- Closes the disc side of a lens actuator and limits how far the lens can move.
- Datum: lens axis; magnets lie on either side in y. Sizes in mm.
- It rests on two steel legs whose outer faces are at y -5.71 and 5.71, and on a block from y 8 to 11. A key on the block, 2 wide, stands 0.3 above it. The cover is glued.
- The lens holder has a round nose, 5.8 in diameter, that passes through. It must be free to move 0.5 sideways and no further. Its body, 6 x 6, must be caught when it rises.
- The disc spins 1.35 above the surface that the cover rests on.
- The magnets' field must not be diverted from the coils.
- Quantity: 500,000 a year.

Ordinary steel here would bridge the magnets and draw field away from the coils. I use 304 stainless, which is practically non-magnetic when flat and unworked. It is blanked from 0.3 mm sheet, which leaves 1.05 mm to the disc and ends flush with the block's key.

The hole is the nose's 5.8 mm plus 0.5 mm on each side, 6.8 mm, so its edge is the tracking stop. It also catches the body: the corners of a 6 mm square stand 4.24 mm from the axis, outside the hole's 3.4 mm radius.

The plate is 9 mm wide and runs from the far leg's outer face to the end of the block. A slot 2.14 mm wide takes the key and sets the hole's place over the lens.

The part in CadQuery (millimetres):

```python
"""Actuator cover."""

import cadquery as cq

BOND = 0.07
COVER_T = 0.3
YOKE_T = 0.61
YOKE_GAP = 5.1
TRACKING = 0.5
NOSE_D = 5.8
KEY_WS = (7, 2)
BLOCK_YS = (8, 11)

cover = (
    cq.Workplane("XY", origin=(0, -YOKE_GAP - YOKE_T, 0))
    .box(9, BLOCK_YS[1] + YOKE_GAP + YOKE_T, COVER_T, centered=(True, False, False))
    .edges("|Z")
    .fillet(1)
)

nose_hole = cq.Workplane("XY").circle(NOSE_D / 2 + TRACKING).extrude(COVER_T)

key_slot = cq.Workplane("XY", origin=(0, BLOCK_YS[0], 0)).box(
    KEY_WS[1] + 2 * BOND, BLOCK_YS[1] - BLOCK_YS[0], COVER_T, centered=(True, False, False)
)

result = cover.cut(nose_hole).cut(key_slot)
```
